When staff lift the pool cleaner out, some ten litres of water must leave its hull by itself. While it runs, the same openings must stay shut, or the pump would draw unfiltered water. This part is the valve.

The hull's wall is upright, flat and 4.2 mm thick. Each drain is a ring of openings between 9 and 24 mm in diameter, crossed by four spokes 2.6 mm wide. In the middle is a plain 4.2 mm hole. Running, the pump keeps the inside up to 5 kPa below the outside; lifted, the water inside stands a few centimetres above the drain.

There is a free circle of 31 mm on the outside and 8 mm of depth behind the wall. Fitted by hand from outside, and replaced the same way. Chlorinated water, sun, 0 to 45 °C. 16,000 a year.

A check valve with no spring or hinge fits here: a rubber disc that the suction pulls shut and the draining water pushes open. EPDM resists chlorine and sun.

The disc is 30 mm across, so it overlaps the 24 mm ring by 3 mm all round. It tapers from 2.2 mm in the middle to 1 mm at the edge: the rim bends away under a small head of water, while the thicker middle stays put. The windows are only 7.5 mm deep from hub to ring, so 5 kPa cannot push the disc through them.

A 4 mm stem goes through the hole. It is 4.2 mm long, the same as the wall, so the disc lies on its seat without being pulled hollow. Behind the wall a 5.4 mm barb holds it. Its tip tapers to 2.8 mm to find the hole, and the rubber squeezes through by hand. The same softness lets the barb strip out of a plain two-part mould.

The model, in CadQuery:

```python
"""Drain diaphragm. Lets the water out when the robot is lifted; z = 0 lies on the outer face of the hull's wall, and the part's z points out of the hull"""

import math
import cadquery as cq

RIB_DRAFT = 0.6
CHASSIS_X = 175
CHASSIS_WALL = 3.8
FLANGE_Z = 84  # height on the robot at which the wall is CHASSIS_WALL thick; DRAIN_Z is a height too
DRAIN_Z = 42
DRAIN_D = 30


def tan(degrees):
    return math.tan(math.radians(degrees))


def lean(z):
    """How far the wall's inner face has leaned outward at this height, from where it stands at FLANGE_Z."""
    return (z - FLANGE_Z) * tan(RIB_DRAFT)


def end_wall(z):
    """The x of the end wall's inner face."""
    return CHASSIS_X - CHASSIS_WALL + lean(z)


wall = round(CHASSIS_X - end_wall(DRAIN_Z), 1)
diaphragm = (
    cq.Workplane("XZ")
    .polyline([(0, 2.2), (3, 2.2), (DRAIN_D / 2, 1), (DRAIN_D / 2, 0), (2, 0), (2, -wall), (2.7, -wall), (2.7, -wall - 0.6), (1.4, -wall - 4), (0, -wall - 4)])
    .close()
    .revolve(360, (0, 0, 0), (0, 1, 0))
)

result = diaphragm
```
